The outer side of a tiller's spur gear case is open for fitting the gears, and has to be closed against oil, soil and stones. The case's rim is 12 mm wide and follows three circles joined by tangents: radii of 108, 127 and 86 mm about centres in one line, the second 188.4 mm and the third 340.8 mm from the first. Twelve M6 threads, 13 mm deep, are spaced evenly along the middle of the rim, starting at the 108 mm end on the line of centres. A rubber gasket, 1.7 mm thick when squeezed, lies on the rim, and the highest screw head inside stands 2 mm below the rim. The case is vented, so there is no pressure. One cover per machine, 400 a year.

Nothing inside reaches the rim. With the gasket, a flat cover clears the highest screw head by 3.7 mm, so no dish or casting is needed. I cut it by laser from 4 mm mild steel and paint it.

The thickness is set by the gasket and by stones, since there is no pressure to hold. The screws stand about 105 mm apart round the rim, and a thin sheet would bow up between them and let oil past the rubber; 4 mm stays flat enough and takes knocks.

The outline is that of the rim. The twelve 6.6 mm holes lie 6 mm in from the edge, over the threads, and are wider than the plate is thick, so the laser cuts them too.

The part in CadQuery (millimetres):

```python
"""Case cover.

x runs to the tiller's rear and y up, from the top front corner of its frame.
The 108 mm end is centred on ROTOR, and the line of centres (the gear line)
rises from there at GEAR_LINE degrees to x. The face on the gasket is at z = 0.
"""

from math import acos, cos, degrees, radians, sin
import cadquery as cq


def polar(radius, angle, about=(0, 0)):
    return about[0] + radius * cos(radians(angle)), about[1] + radius * sin(radians(angle))


CLEAR = {6: 6.6, 8: 9, 10: 11, 12: 13, 16: 17, 22: 22.5}
MODULE = 6
TOP_GEAR, IDLER, ROTOR_GEAR = (16, 0.2), (34, 0.2), (28, 0.2)
GEAR_LINE = 81  # the side case leans back
ROTOR = (278, -257)
# distances from the rotor along the gear line
IDLER_AT = MODULE * ((ROTOR_GEAR[0] + IDLER[0]) / 2 + ROTOR_GEAR[1] + IDLER[1])
CROSS = IDLER_AT + MODULE * ((IDLER[0] + TOP_GEAR[0]) / 2 + IDLER[1] + TOP_GEAR[1])
CASE = [(0, 108), (IDLER_AT, 127), (CROSS, 86)]
CASE_WALL = 12
COVER_T = 4
COVER_SCREW_COUNT = 12


def case_side(inset=0):
    """Points up one side of the case, from foot to crown, with x along the gear line.

    Arcs and lines alternate; each arc is given by its start, middle and end.
    """
    (x0, r0), (x1, r1), (x2, r2) = [(x, r - inset) for x, r in CASE]
    lower = degrees(acos((r0 - r1) / (x1 - x0)))
    upper = degrees(acos((r1 - r2) / (x2 - x1)))
    return [
        (x0 - r0, 0),
        polar(r0, (180 + lower) / 2, (x0, 0)),
        polar(r0, lower, (x0, 0)),
        polar(r1, lower, (x1, 0)),
        polar(r1, (lower + upper) / 2, (x1, 0)),
        polar(r1, upper, (x1, 0)),
        polar(r2, upper, (x2, 0)),
        polar(r2, upper / 2, (x2, 0)),
        (x2 + r2, 0),
    ]


def across(point):
    """The same point on the other side of the gear line."""
    return point[0], -point[1]


# The screws are evenly spaced round the middle of the rim, from its foot
rim = case_side(CASE_WALL / 2)
RIM_LINE = (
    cq.Workplane("XY")
    .moveTo(*rim[0])
    .threePointArc(rim[1], rim[2])
    .lineTo(*rim[3])
    .threePointArc(rim[4], rim[5])
    .lineTo(*rim[6])
    .threePointArc(rim[7], rim[8])
    .wire()
    .val()
)
HALF_COUNT = COVER_SCREW_COUNT // 2
side_screws = [RIM_LINE.positionAt(k / HALF_COUNT).toTuple()[:2] for k in range(HALF_COUNT + 1)]
COVER_SCREWS = side_screws + [across(p) for p in side_screws[1:-1]]

foot, _, a, b, bulge, c, d, _, crown = case_side()
gear_plane = cq.Plane(origin=(*ROTOR, 0), xDir=(*polar(1, GEAR_LINE), 0), normal=(0, 0, 1))

result = (
    cq.Workplane(gear_plane)
    .moveTo(*a)
    .lineTo(*b)
    .threePointArc(bulge, c)
    .lineTo(*d)
    .threePointArc(crown, across(d))
    .lineTo(*across(c))
    .threePointArc(across(bulge), across(b))
    .lineTo(*across(a))
    .threePointArc(foot, a)
    .close()
    .pushPoints(COVER_SCREWS)
    .circle(CLEAR[6] / 2)
    .extrude(COVER_T)
)
```
